This is the middle of a small servo's body, clamped between two covers of 40.5 x 20.2 mm with 0.6 mm corners that lie 14.1 mm apart, and it must carry 2.5 W out of the motor. From the middle of its lower face, x toward the lead: the motor can is 17 mm across at x = -6.15 and spans z = 1.1 to 13.1; four 2 mm screws pass at (±17.7, ±7.6); a board of 35.4 x 15.4 x 0.8 mm, notched at its corners, lies flush with the lower face and needs a seat above it; a gear deck reaches 1 mm down from the top, and at x = 11.6 its bearing housing, 12.4 mm across, reaches 3.3 mm down and its two bosses 5.5 mm; a sensor 17 mm wide across its ears hangs from these; and a strain relief with a neck for an opening 5.6 mm wide and 3 mm high leaves the +x end at z = 2.5. The lower cover's lips reach 0.8 mm up inside the walls, and its tongue fills the 1 mm below that opening. It works dry at 0 to 40 °C, its mass counts, and 50,000 are needed a year.

Heat and mass point to aluminium, and nearly everything inside runs straight through in z, so I extrude 6063 and saw it to length.

The outer wall is 1.2 mm. The motor pocket is 17.2 mm across, which leaves 0.1 mm for heat-sink paste. Over some 400 mm² of can, 2.5 W then costs less than 1 K. The pocket opens to the rear through a 9 mm mouth, and each 2.2 mm screw channel opens inward through a 1.4 mm slit. That way the die needs two stout cores and no free-standing thin pins.

Milling does the rest from both ends. The motor pocket is extruded at 16.6 mm and bored to 17.2 mm, because a profile of this size varies by some ±0.2 mm, and that is all the play the can has. The pocket wall is cut back 1.3 mm at the top for the deck and 1.5 mm below for the board. A 0.8 mm recess leaves the screw channels as seats for the board's corners. A cone 17.7 mm wide leads the can in. The strain relief's notch, 5.6 mm wide, is open at the lower face, so the relief slides in with the board. Red anodising finishes it.

The model, in CadQuery:

```python
"""Middle case."""

import math
import cadquery as cq

LENGTH, WIDTH, CORNER_R = 40.5, 20.2, 0.6
BOTTOM_H, CASE_H = 2.2, 14.1
OUTPUT_X = 11.6
SCREW_X, SCREW_Y = 17.7, 7.6
SCREW_HOLE = 2.2
LEAD_IN = 0.3
GAP = 0.05  # tolerance for picking the edges to be rounded
CASE_WALL, CASE_FILLET = 1.2, 0.4
PORT_R, PORT_SLIT = 2.3, 1.4  # screw channels
POCKET_D, POCKET_MOUTH = 17.2, 9  # motor pocket; heat-sink paste fills its gap round the can
MOUTH_D = 17.7  # its lead-in
TOP_RELIEF, BOTTOM_RELIEF = 1.3, 1.5  # the pocket's wall is cut back for deck and board
BOARD_SEAT_R = 2.4  # the screw channels are cut back by the board's thickness, and its four corners lie on them
MESH_1 = dict(module=0.3, pinion=8, wheel=45)
MESH_4 = dict(module=0.4, pinion=12, wheel=37)
CENTRE_X = OUTPUT_X - MESH_4["module"] * (MESH_4["pinion"] + MESH_4["wheel"]) / 2
MOTOR_X = CENTRE_X - MESH_1["module"] * (MESH_1["pinion"] + MESH_1["wheel"]) / 2
BOARD_T = 0.8
LEAD_Z = 4.7  # from the underside of the lower cover, which lies BOTTOM_H below this part's lower face
NECK_W = 5.6
NECK_H = 3
SCREW_SPOTS = [(x, y) for x in (-SCREW_X, SCREW_X) for y in (-SCREW_Y, SCREW_Y)]
ROOM_L, ROOM_W = LENGTH - 2 * CASE_WALL, WIDTH - 2 * CASE_WALL


def plan(inset, post_r):
    """The case's outline moved in by inset, less the four corner posts."""
    posts = (
        cq.Workplane("XY")
        .rarray(LENGTH, WIDTH, 2, 2)
        .rect(LENGTH - 2 * (SCREW_X - post_r), WIDTH - 2 * (SCREW_Y - post_r))
        .extrude(CASE_H)
        .edges("|Z")
        .fillet(post_r)
    )
    return cq.Workplane("XY").rect(LENGTH - 2 * inset, WIDTH - 2 * inset).extrude(CASE_H).cut(posts)


def is_sharp(edge):
    x, y = abs(edge.Center().x), abs(edge.Center().y)
    return abs(y - ROOM_W / 2) < GAP or abs(x - ROOM_L / 2) < GAP or abs(y - POCKET_MOUTH / 2) < GAP


def case_section(pocket_d=POCKET_D):
    """The extruded profile: four screw channels and a motor pocket that is open to the rear. The die is cut for a pocket_d of 16.6; POCKET_D is the bored size."""
    motor = cq.Workplane("XY", origin=(MOTOR_X, 0, 0))
    mouth_l = POCKET_D / 2 + 2 * CASE_WALL
    room = (
        plan(CASE_WALL, PORT_R)
        .cut(motor.circle(POCKET_D / 2 + CASE_WALL).extrude(CASE_H))
        .union(motor.circle(pocket_d / 2).extrude(CASE_H))
        .union(motor.moveTo(-mouth_l / 2, 0).rect(mouth_l, POCKET_MOUTH).extrude(CASE_H))
    )
    slit_l = PORT_R + CASE_WALL
    for x, y in SCREW_SPOTS:
        angle = math.degrees(math.atan2(-y / SCREW_Y, -x / SCREW_X))
        screw = cq.Workplane("XY", origin=(x, y, 0)).transformed(rotate=(0, 0, angle))
        room = room.union(screw.circle(SCREW_HOLE / 2).extrude(CASE_H))
        room = room.union(screw.moveTo(slit_l / 2, 0).rect(slit_l, PORT_SLIT).extrude(CASE_H))
    room = room.edges("|Z").filter(is_sharp).fillet(CASE_FILLET)
    return cq.Workplane("XY").rect(LENGTH, WIDTH).extrude(CASE_H).edges("|Z").fillet(CORNER_R).cut(room)


case = case_section()
for z, depth in ((0, BOTTOM_RELIEF), (CASE_H, -TOP_RELIEF)):
    case = case.cut(
        cq.Workplane("XY", origin=(MOTOR_X + CASE_WALL / 2, 0, z))
        .rect(POCKET_D + 2 * CASE_WALL - 2 * CASE_FILLET, ROOM_W)
        .extrude(depth)
    )
case = case.cut(cq.Workplane("XY").rect(ROOM_L, ROOM_W).extrude(BOARD_T).edges("|Z").fillet(BOARD_SEAT_R))
case = case.cut(
    cq.Workplane(
        obj=cq.Solid.makeCone(
            MOUTH_D / 2 - 2 * LEAD_IN,
            MOUTH_D / 2,
            2 * LEAD_IN,
            pnt=cq.Vector(MOTOR_X, 0, CASE_H - TOP_RELIEF - 2 * LEAD_IN),
        )
    )
)
case = case.cut(  # notch for the strain relief
    cq.Workplane("XY", origin=(LENGTH / 2, 0, 0))
    .rect(4 * CASE_WALL, NECK_W)
    .extrude(LEAD_Z + NECK_H / 2 - BOTTOM_H)
)

result = case
```
